This cover keeps knees and hands out of the right-hand running gear of a tracked robot. Positions are (astern, up) from the ground under the middle wheel; "out" is from the track's centre line.
- Four M6 threaded ends, 82 out, at (92, 340), (−107, 340), (268, 295) and (−363, 264).
- The track's edge is 75 out; the cover may reach 85 out.
- Inside the track loop, wheel caps reach 61 out and the sprocket's bolt 27. From 152 ahead to the tail no wheel comes between 235 and 320 up; the frame that carries the threaded ends reaches 43 out there.
- The loop's inner face is 104 round the sprocket at (491, 253), 88 round the front wheel at (−548, 314), and 437 up along the top.
- Cover most of the sprocket above its axle. Leave everything below 220 open, so mud falls out.
- A knee pushes inward with 200 N at (562, 334); the cover must not touch the track.
- 60 a year, outdoors.

The hard point is the rear. The last fixing is at 268 astern, and the knee pushes 294 mm beyond it, which makes 59 N m. A flat 3 mm sheet, about 140 high there, would see 280 MPa and bend by some 25 mm, into the track 7 mm away.

So the lower edge is folded inward by 35 mm, from 152 ahead to beyond the sprocket's axle. That brings the stress to about 47 MPa and the bend to 0.2 mm. The knee pushes 66 mm above the fold, so the sheet also twists, by some 3 to 4 mm there, which still clears the track. The fold runs inside the track loop, between the wheels and 4 mm outside the frame, and ends over 20 mm short of the track's inner face.

The front and its lower edge get 18 mm lips, which stop 3 mm outside the wheel caps. The top edge beside the track stays flat.

DC01 is laser-cut, bent with 3 mm inside radii and painted against rust. The outside face is 85 out, at the limit, and four 6.6 holes take the screws. The lowest edge is at 233, so mud drops out below.

The part in build123d (millimetres):

```python
"""Right guard. x = 0 is the sheet's inner face, 82 out from the track's centre line, and outward is -x; y runs astern and z up."""

from math import radians, tan
from build123d import *

CLEAR = {3: 3.4, 4: 4.5, 5: 5.5, 6: 6.6, 8: 9, 10: 11, 12: 13.5, 16: 18}
GUARD_T = 3
GUARD_LIP = 18
GUARD_SILL = 35
SILL_END = 574
GUARD_LINE = [(584, 268), (562, 334), (204, 425), (-285, 427), (-475, 394), (-526, 338), (-506, 236), (-193, 236), (-152, 268)]
GUARD_SCREWS = [(92, 340), (-107, 340), (268, 295), (-363, 264)]


def drill(d, on, spots, depth):
    """Holes from a plane, against its normal."""
    with BuildSketch(on) as holes:
        with Locations(*spots):
            Circle(d / 2)
    extrude(holes.sketch, -depth, mode=Mode.SUBTRACT)


def winding(corners):
    return sum((a.cross(b) for a, b in zip(corners, corners[1:] + corners[:1])), Vector()).normalized()


def set_back(corners, k, distance):
    """Moves edge k of a panel inward, its ends sliding along the edges beside it."""
    count = len(corners)
    inward = winding(corners).cross(corners[(k + 1) % count] - corners[k]).normalized()
    for end, beside in ((k, k - 1), ((k + 1) % count, (k + 2) % count)):
        way = corners[beside] - corners[end]
        corners[end] += way * (distance / way.dot(inward))


def fold(panels, t, outward, radius=None):
    """Bent sheet. Panels are polygons on one face of it, and the metal lies toward `outward` of the first.
    Each further panel starts with the two corners at which it hangs on an edge of an earlier one."""
    radius = radius or t
    sharp = [[Vector(c) for c in panel] for panel in panels]
    trimmed = [list(panel) for panel in sharp]
    normals = [winding(sharp[0]) * (1 if winding(sharp[0]).dot(Vector(outward)) > 0 else -1)]
    bends = []
    for child, (a, b, *_) in enumerate(sharp[1:], 1):
        edges = [(i, k, p, panel[(k + 1) % len(panel)]) for i, panel in enumerate(sharp[:child]) for k, p in enumerate(panel)]
        parent, k, p, q = min(edges, key=lambda e: sum((c - e[2]).length + (c - e[3]).length - (e[3] - e[2]).length for c in (a, b)))
        leaving, entering = (q - p).cross(winding(sharp[parent])).normalized(), winding(sharp[child]).cross(b - a).normalized()
        hinge, angle = leaving.cross(entering).normalized(), leaving.get_angle(entering)
        normal = normals[parent]
        normals.append(normal.rotate(Axis((0, 0, 0), hinge), angle))
        reach = radius + t if entering.dot(normal) > 0 else -radius
        for panel, edge in ((parent, k), (child, 0)):
            set_back(trimmed[panel], edge, abs(reach) * tan(radians(angle / 2)))
        bends.append((parent, k, child, hinge, angle, reach))
    for corners, normal in zip(trimmed, normals):
        extrude(Face(Wire.make_polygon(corners)), t, dir=normal)
    for parent, k, child, hinge, angle, reach in bends:
        root, normal = trimmed[parent][k], normals[parent]
        spans = [sorted((c - root).dot(hinge) for c in ends) for ends in ((trimmed[parent] * 2)[k:k + 2], trimmed[child][:2])]
        a, b = root + hinge * max(s[0] for s in spans), root + hinge * min(s[1] for s in spans)
        revolve(Face(Wire.make_polygon([a, b, b + normal * t, a + normal * t])), Axis(root + normal * reach, hinge), angle)


side = -1

corners = [Vector(0, y, z) for y, z in GUARD_LINE]
edges = [(a, b, GUARD_LIP) for a, b in zip(corners[4:7], corners[5:8])] + [(corners[8], Vector(0, SILL_END, corners[0].Z), GUARD_SILL)]
lips = []
for a, b, depth in edges:
    gap, lip = (b - a).normalized() * GUARD_T, Vector(-side * depth, 0, 0)
    lips.append([a + gap, b - gap, b - gap + lip, a + gap + lip])
with BuildPart() as part:
    fold([corners, *lips], GUARD_T, (side, 0, 0))
    drill(CLEAR[6], Plane.YZ.offset(GUARD_T), GUARD_SCREWS, 2 * GUARD_T)

result = part.part
```
